- Joins a removable wheel bracket to the top of a mower's deck, one on each side; 1,600 a year.
- Datum: the deck's top face, and lengthwise the axis of the linkage's upright screw, 23.5 mm ahead of the bracket's middle; plus is to the rear.
- The bracket has two upright 4 mm walls, 72 mm apart inside. Each takes five M8 bolts, put in from outside, 22 mm above the deck at −426, −224, 60, 266 and 473 mm.
- Once the wheel arms are in, no spanner reaches between the walls.
- The arms' linkage moves between the walls. The ends of its cross bar, 66 mm long, stay at least 44 mm above the deck. Levers within 31 mm of the middle plane come down to 33 mm, and the screw with its nut, within 14 mm of the screw's axis, to 17 mm.
- The deck is 3 mm steel.
- Load: half the mower's weight with shocks, 4,700 N vertically.
- Mud and water collect here; the bracket comes off for repair.

Because the bolts go in from outside and nobody can hold a nut inside, the seat carries its own threads: ten M8 weld nuts on the inner faces, in 10.5 mm holes that centre their collars.

A channel with its legs upward suits this. Its base lies flat on the deck for welding and spreads the load into thin plate. Its legs, 72 mm over the outside, fill the space between the bracket's walls, so the bolts clamp face to face. Ten bolts share 4,700 N, 470 N each.

The legs are 36 mm high. That leaves room for the nuts above the bend and keeps the legs below the ends of the linkage's cross bar. The channel is 939 mm long, 20 mm past the end bolts.

It is 3 mm mild steel, laser cut, bent twice, welded and powder coated.

The part in CadQuery (millimetres):

```python
"""Bracket seat."""

import cadquery as cq

NUT_HOLE = {6: 8, 8: 10.5}  # for the collar of a DIN 929 weld nut
PANEL = 3
BRACKET_W, BRACKET_TOP, SEAT_H = 72, 178, 36  # inside width; heights over the deck
BRACKET_EDGE = [(473 + 20, 8), (473 + 20, 36), (420, 110), (368, 142), (215, 142), (146, BRACKET_TOP)]  # rear half, from the screw
BRACKET_BOLTS, BRACKET_BOLT_Z, BRACKET_FRONT = (-426, -224, 60, 266, 473), 22, -446


def bar(width, bottom, r):
    """Bar along the channel, from bottom up to the seat height, with its lower edges rounded."""
    length = BRACKET_EDGE[0][0] - BRACKET_FRONT
    return (
        cq.Workplane("XY", origin=(0, BRACKET_FRONT, bottom))
        .box(width, length, SEAT_H - bottom, centered=(True, False, False))
        .edges("|Y and <Z")
        .fillet(r)
    )


# the inside bend radius is the thickness
channel = bar(BRACKET_W, 0, 2 * PANEL).cut(bar(BRACKET_W - 2 * PANEL, PANEL, PANEL))

bolt_holes = (
    cq.Workplane("YZ")
    .pushPoints([(y, BRACKET_BOLT_Z) for y in BRACKET_BOLTS])
    .circle(NUT_HOLE[8] / 2)
    .extrude(BRACKET_W, both=True)
)

result = channel.cut(bolt_holes)
```
